This plate is the floor of a welded carrier frame that weighs 450 kg laden; 60 are needed a year. With x along and y across from the carrier's middle, its underside is 38 mm above the floor. Upright walls stand on it, each with 30 mm tabs: two 4 mm long walls (y = ±98, tabs at x = -470, -130, 470), a 4 mm cross wall (x = 44) and a 12 mm beam (x = 315), both with tabs at y = ±50, and four 4 mm corner walls, centred 59.5 mm out along the diagonals from (±413, ±205), tabs 105 mm either side. Castors swivel within 70 mm of (±315, ±250). Drive wheels, 200 × 50 mm, turn at (0, ±280), axles 100 mm up, and go on from the side. A bumper fits underneath with twelve M4 screws, at (±150 and ±380, ±341) and (±549, ±140); its upright leg lies 143.5 mm out from the corner centres. A sensor is screwed down at (-330, ±20).

The plate ties the feet of all the walls together and has to leave six wheels free. It is flat, so I laser-cut it from 4 mm S235, which welds to the walls without preparation.

The outline is 1,110 × 694 mm with 142 mm corners, 1.5 mm inside the bumper's leg. Eighteen slots take the tabs with 0.25 mm play on each side, so the walls place themselves for welding.

Each castor gets a round hole of 72 mm radius, 2 mm more than its sweep, which leaves a 25 mm strip along the side. The drive wheels get notches 210 mm long and open to the side; a closed window would stop the wheel going on. At the plate's level the tyre is about 163 mm long, so some 23 mm stays free at each end.

Fourteen M4 threads, twelve for the bumper and two for the sensor, are tapped straight into the plate. The bumper's lie 6 mm from its edge.

The part in CadQuery (millimetres):

```python
"""Base plate. x and y run from the carrier's middle; z = 0 is the plate's underside, 38 mm above the floor."""

import cadquery as cq

CORNER_X, CORNER_Y = 413, 205  # centres of the round corners; radii of the body are measured from them
PLATE_R = 142
CHAMFER_U = 61.5  # the corner walls' distance from the corner centres, along the diagonal
CORNER_WALL_T = 4
BASE_T = 4
BUMPER_SCREW_R = 136
WALL_Y = 96
WALL_T = 4
BAY_X = 46
TAB_L = 30
TAB_PLAY = 0.25
WALL_TABS, BAY_TAB_Y, CORNER_TABS = (-470, -130, 470), 50, (105, 60)  # those of a corner wall: below and above
CASTOR_X = 315
CASTOR_Y = 250
CASTOR_SWEEP = 72
BEAM_T = 12
WHEEL_NOTCH = (105, 184)
EAR = 10
GYRO = (36, 30, 16, 1, 1)
GYRO_AT = (-330, 0)


def grid(length, width):
    return [(x * length / 2, y * width / 2) for x in (-1, 1) for y in (-1, 1)]


def body_outline(radius, height):
    """The carrier's rounded plan at a radius from its corner centres, extruded to a height."""
    return (
        cq.Workplane("XY")
        .rect(2 * (CORNER_X + radius), 2 * (CORNER_Y + radius))
        .extrude(height)
        .edges("|Z")
        .fillet(radius)
    )


CASTORS = grid(2 * CASTOR_X, 2 * CASTOR_Y)
CORNERS = [cq.Plane(origin=(x * CORNER_X, y * CORNER_Y, 0), xDir=(x, y, 0), normal=(0, 0, 1)) for x, y in grid(2, 2)]
SLOT_L = TAB_L + 2 * TAB_PLAY


def edge_screws(radius):
    return ([(x, side * (CORNER_Y + radius)) for x in (-380, -150, 150, 380) for side in (-1, 1)]
            + [(side * (CORNER_X + radius), y) for y in (-140, 140) for side in (-1, 1)])


BUMPER_SCREWS = edge_screws(BUMPER_SCREW_R)
GYRO_SCREWS = [(GYRO_AT[0], GYRO_AT[1] + side * (GYRO[1] + EAR) / 2) for side in (-1, 1)]


def cut_wall_slots(plate, corner_tab):
    """Cut the slots for the tabs of long walls and corner walls."""
    slots = (
        cq.Workplane("XY")
        .pushPoints([(x, side * (WALL_Y + WALL_T / 2)) for x in WALL_TABS for side in (-1, 1)])
        .rect(SLOT_L, WALL_T + 2 * TAB_PLAY)
        .extrude(BASE_T)
    )
    plate = plate.cut(slots)
    for corner in CORNERS:
        slots = (
            cq.Workplane(corner)
            .pushPoints([(CHAMFER_U - CORNER_WALL_T / 2, side * corner_tab) for side in (-1, 1)])
            .rect(CORNER_WALL_T + 2 * TAB_PLAY, SLOT_L)
            .extrude(BASE_T)
        )
        plate = plate.cut(slots)
    return plate


def make_base_plate():
    wheel_notches = (
        cq.Workplane("XY")
        .pushPoints([(0, side * (WHEEL_NOTCH[1] + 100)) for side in (-1, 1)])
        .rect(2 * WHEEL_NOTCH[0], 200)
        .extrude(BASE_T)
        .edges("|Z")
        .fillet(12)
    )
    castor_openings = cq.Workplane("XY").pushPoints(CASTORS).circle(CASTOR_SWEEP).extrude(BASE_T)
    plate = body_outline(PLATE_R, BASE_T).cut(castor_openings).cut(wheel_notches)

    for x, thickness in ((BAY_X - WALL_T / 2, WALL_T), (CASTOR_X, BEAM_T)):
        slots = (
            cq.Workplane("XY")
            .pushPoints([(x, side * BAY_TAB_Y) for side in (-1, 1)])
            .rect(thickness + 2 * TAB_PLAY, SLOT_L)
            .extrude(BASE_T)
        )
        plate = plate.cut(slots)
    plate = cut_wall_slots(plate, CORNER_TABS[0])

    screws = cq.Workplane("XY").pushPoints(BUMPER_SCREWS + GYRO_SCREWS).circle(4 / 2).extrude(BASE_T)
    return plate.cut(screws)


result = make_base_plate()
```
